Design the disc that carries the plate-holding layer of a laboratory shaker insert, and keeps rising warmth from the samples. Take the tops of four posts as datum: they are 29.8 mm across, a quarter turn apart at a radius of 87.5 mm, and stand 15 mm above the disc below, bonded 1 mm deep in it. At least 12 mm of open air must remain over that lower disc. A soft layer, 210 mm across, is fixed concentrically over this part's whole upper face, which may lie up to 20 mm above the datum.

The assembly is shaken sideways with 27 N in normal use and 90 N at a wrong dial setting, and every gram adds to that. The plate above must stay level within 1 mm. Expect 0 to 38 °C, damp air and wet wiping; 1,000 are needed yearly.

A plain disc does this job, provided it is stiff and light. I use firm closed-cell polyethylene foam at 100 kg/m³, which also insulates and does not soak up water. Routed from 16 mm sheet at 210 mm across, to match the layer above, it weighs 0.551 l x 100 g = 55 g.

Four sockets underneath, 30 mm across and 1 mm deep, centre it on the posts and leave 14 mm of open air. They only locate. At 90 N each post pushes with about 22.5 N, which on a 1 mm high socket wall would be 750 kPa. Over the bonded end, 697 mm², shear is 32 kPa and bending, with half the post's 16 mm length as its lever, adds 69 kPa, so the bond carries the load.

The sockets are cut first from below, then the outline from above. Nothing is cut into the upper face, so the soft layer is backed up to the rounded edge, and the sheet's even thickness keeps the plate level. The upper edge has a 1 mm radius.

The model, in build123d:

```python
"""Floor layer. Solid disc under the pocket: its sockets centre it on the posts, and it shields the wells.

Z = 0 is its lower face; the tops of the posts, the brief's datum, are at Z = 1.
"""

from build123d import *

DISC_D = 210
SHEET_T = 16
EDGE_R = 1  # on the upper edge; it marks the seam with the soft layer
POSTS = 4
SOCKET_D, SOCKET_INSET = 30, 2.5
SOCKET_DEPTH = 1
POST_R = DISC_D / 2 - SOCKET_INSET - SOCKET_D / 2


def disc():
    """The blank: a plain disc with its upper edge rounded."""
    with BuildPart() as blank:
        with BuildSketch():
            Circle(DISC_D / 2)
        extrude(amount=SHEET_T)
        fillet(blank.edges().sort_by(Axis.Z)[-1], EDGE_R)
    return blank.part


with BuildPart() as floor:
    add(disc())
    with BuildSketch():
        with PolarLocations(POST_R, POSTS):
            Circle(SOCKET_D / 2)
    extrude(amount=SOCKET_DEPTH, mode=Mode.SUBTRACT)

result = floor.part
```
